Please design the connecting link between a gripper's jaw and its central crank. Both ends turn on hardened 5 mm pins. Radii are from the crank's axis, heights from the floor below it.

The crank pin circles at radius 10. It is 74° from the jaw's axis when closed and 33° when open, while the jaw pin slides out from radius 15.5 to 23.5. Jaw and crank reach up to 5.94 mm high; a washer of 7.5 mm radius starts at 10.5 mm.

Keep clear of the crank's hub, 5.5 mm in radius, and of a step on the jaw 5.5 mm outside its pin. Beyond radius 19.5 the jaw pin runs in a slot only 9.2 mm wide.

The link may carry 860 N, push or pull, and its play goes straight into the gripper's centring error. It runs in grease. 3,000 a year.

The pin positions give 16 mm between centres, closed and open alike. Centring depends on that length and on the play, so both eyes are ground after hardening, to 5.02 mm.

The eyes are 8.4 mm across. They clear the crank's hub by 0.3 mm, the jaw's step by 1.3 mm and each side of the slot by 0.4 mm. Between them the link narrows to 5 mm, because it lies at 20° when open: at full width it would strike the slot's corner. Fillets of 3 mm blend the waist into the eyes.

A thickness of 4 mm fits under the washer with 0.5 mm to spare. Beside each hole 3.38 × 4 = 13.5 mm² remains, so 860 N gives 64 MPa.

A flat shape like this is cheapest laser-cut from sheet. The holes are drilled in a jig, and 16MnCr5 takes a hard case for the pins to turn in.

CAD program (CadQuery, mm):

```python
"""Link. Along X from the middle of one eye."""

import cadquery as cq

PIN_D = 5
PIN_PLAY = 0.02
LINK_L = 16
LINK_EYE_D = 8.4
LINK_W = 5
LINK_FILLET = 3
LINK_T = 4

eyes = ((0, 0), (LINK_L, 0))
link = (
    cq.Workplane("XY")
    .box(LINK_L, LINK_W, LINK_T, centered=(False, True, False))
    .pushPoints(eyes)
    .circle(LINK_EYE_D / 2)
    .extrude(LINK_T)
    .edges("|Z")
    .filter(lambda e: abs(abs(e.Center().y) - LINK_W / 2) < 0.01)
    .fillet(LINK_FILLET)
    .faces(">Z")
    .workplane(origin=(0, 0, 0))
    .pushPoints(eyes)
    .hole(PIN_D + PIN_PLAY)
)

result = link
```
